- Job: hold a 6 mm foam wing up against the flange of a rotor's guard ring, on a toy quadcopter. Four do this on each aircraft.
- Datum: the rotor's axis, with z 0 on the wing's top face and x toward the fixing point.
- Frame boss: 3.4 mm across, ends at z -5.5, centred at x 37.2, pilot hole for a 1.4 x 4 mm screw from below.
- The foam's underside is at z -6 when free. Its round hole has a radius of 36.1 mm there, with a 4 mm wide notch for the boss.
- The ring's lining ends at z -4.5, between radii 35 and 35.8.
- On the side of the fixing point, the wing's edge comes as near as 47 mm to the axis.
- Air flows down inside radius 35: keep out of it.
- Load: 3 N downward from the foam in a fall.
- It must not turn on its single screw.
- 400,000 a year.

With one screw for each clamp, the piece has to find its own angle. A curved lip 0.8 mm high stands inside the foam's round hole, with about 0.2 mm of play, and stops it turning. The lip is broken by a 4 mm gap where the boss comes down, and it ends 0.2 mm below the ring's lining, so the clamp seats on the boss and not on the lining.

Seated at z -5.5, the clamp squeezes the foam by 0.5 mm. The plate is a 30 degree piece of a ring, from radius 35.1, just clear of the airflow, to 43, which stays 4 mm inside the wing's edge. It bears on about 125 mm² of foam, so 3 N presses with only 0.024 MPa.

It is injection moulded in polypropylene, 0.9 mm thick, because it should flex in a fall and not snap. The outer corners have a 2.5 mm radius so that they don't cut the foam.

CAD program (CadQuery, mm):

```python
"""Wing clamp. Holds the foam up against a ring's flange; its lip lies in the duct's hole and clocks it. The origin is on the rotor's axis."""

import math
import cadquery as cq

SEAM = 0.2  # gap between the lip and the ring's lining
SLIP = 0.3  # room on each side of the boss, where the lip is broken
WING_T = 6
DUCT_D, LINING_T, LINING_Z = 70, 0.8, -4.5
CLAMP_R, CLAMP_OUT, CLAMP_ARC, CLAMP_T = 37.2, 43, 30, 0.9  # radius of a wing clamp's screw and of its outer edge
CAP_BOSS_D = 3.4
EAR_HOLE_D = 1.6
WING_SQUEEZE = 0.5
CLAMP_Z = WING_SQUEEZE - WING_T


def polar(r, angle):
    return r * math.cos(math.radians(angle)), r * math.sin(math.radians(angle))


def across(width, centre=0):
    return centre - width / 2, centre + width / 2


def sector(inner, outer, first, last):
    """Part of a ring, between two angles."""
    middle = (first + last) / 2
    return (
        cq.Workplane("XY", origin=(0, 0, CLAMP_Z))
        .moveTo(*polar(inner, first))
        .lineTo(*polar(outer, first))
        .threePointArc(polar(outer, middle), polar(outer, last))
        .lineTo(*polar(inner, last))
        .threePointArc(polar(inner, middle), polar(inner, first))
        .close()
    )


inner = DUCT_D / 2 + 0.1
lip_h = LINING_Z - CLAMP_Z - SEAM

plate = (
    sector(inner, CLAMP_OUT, *across(CLAMP_ARC))
    .extrude(-CLAMP_T)
    .edges("|Z")
    .edges(">X")
    .fillet(2.5)
)
screw_hole = (
    cq.Workplane("XY", origin=(CLAMP_R, 0, CLAMP_Z))
    .circle(EAR_HOLE_D / 2)
    .extrude(-CLAMP_T)
)
boss_gap = (
    cq.Workplane("XY", origin=(0, 0, CLAMP_Z))
    .rect(2 * CLAMP_OUT, CAP_BOSS_D + 2 * SLIP)
    .extrude(lip_h)
)
lip = sector(inner, inner + LINING_T, *across(CLAMP_ARC)).extrude(lip_h).cut(boss_gap)

result = plate.cut(screw_hole).union(lip, clean=True)
```
